Design the wall of a small robot's battery bay. Two identical pieces are stacked between flat front and back boards, so we need twenty a year.

From the middle of the box: both boards are 100 x 70 mm, and M2 screws clamp the stack at x ±45, y ±30. The bay holds two pouch cells side by side, each 34 mm wide, 52 mm tall and 4.3 mm thick, on a 0.25 mm adhesive sheet. Beside them, near the top, a switch body 8 mm wide hangs in from the back board and reaches 4.8 mm deep. Leave the cells at least 0.5 mm of thickness to swell. Their leads leave upwards, and the cells mustn't drop out below when the robot is picked up or falls over.

The stack needs at least 4.3 + 0.25 + 0.5 = 5.05 mm of depth. Two layers of 2.7 mm plywood give 5.4 mm, which leaves 0.85 mm for swelling and 0.6 mm behind the switch. Laser cutting finishes the piece in one step.

It is a U, open at the top for the leads. The bay is 80 mm wide, against 2 × 34 + 8 = 76 mm for cells and switch. The side walls and the floor are 10 mm wide, so the screw holes run down the middle of the walls with 3.8 mm of wood on each side. The floor's upper edge is 25 mm below the middle, which leaves 60 mm of height for the 52 mm cells. The ends of the U are rounded to 2 mm on the inside, where leads could rub.

The part in FreeCAD (millimetres):

```python
"""Battery spacer."""

import FreeCAD as App
import Part
from FreeCAD import Vector

PLY = 2.7  # bamboo plywood
SCREW_HOLE = 2.4
BOX_W = 100
BOX_H = 70
BOX_R = 5
BOX_SCREWS = [(x, z) for x in (-45, 45) for z in (-30, 30)]
BOX_WALL = 10


def upright_edges(shape):
    return [e for e in shape.Edges if e.BoundBox.ZLength > PLY / 2]


def corners(shape, places):
    """The shape's upright edges at these places."""
    return [
        e
        for e in upright_edges(shape)
        if any(abs(e.CenterOfMass.x - x) + abs(e.CenterOfMass.y - y) < 0.01 for x, y in places)
    ]


def both_sides(places):
    return [(side * x, y) for side in (-1, 1) for x, y in places]


def rounded_plate(width, height, radius):
    plate = Part.makeBox(width, height, PLY, Vector(-width / 2, -height / 2, 0))
    return plate.makeFillet(radius, upright_edges(plate))


def box_outline():
    outline = rounded_plate(BOX_W, BOX_H, BOX_R)
    for x, y in BOX_SCREWS:
        outline = outline.cut(Part.makeCylinder(SCREW_HOLE / 2, PLY, Vector(x, y, 0)))
    return outline


spacer = box_outline()
bay = rounded_plate(BOX_W - 2 * BOX_WALL, BOX_H, 1.5)  # the bay, open at the top
spacer = spacer.cut(bay.translated(Vector(0, BOX_WALL, 0)))
spacer = spacer.makeFillet(2, corners(spacer, both_sides([(BOX_W / 2 - BOX_WALL, BOX_H / 2)])))

result = spacer
Part.show(result)
```
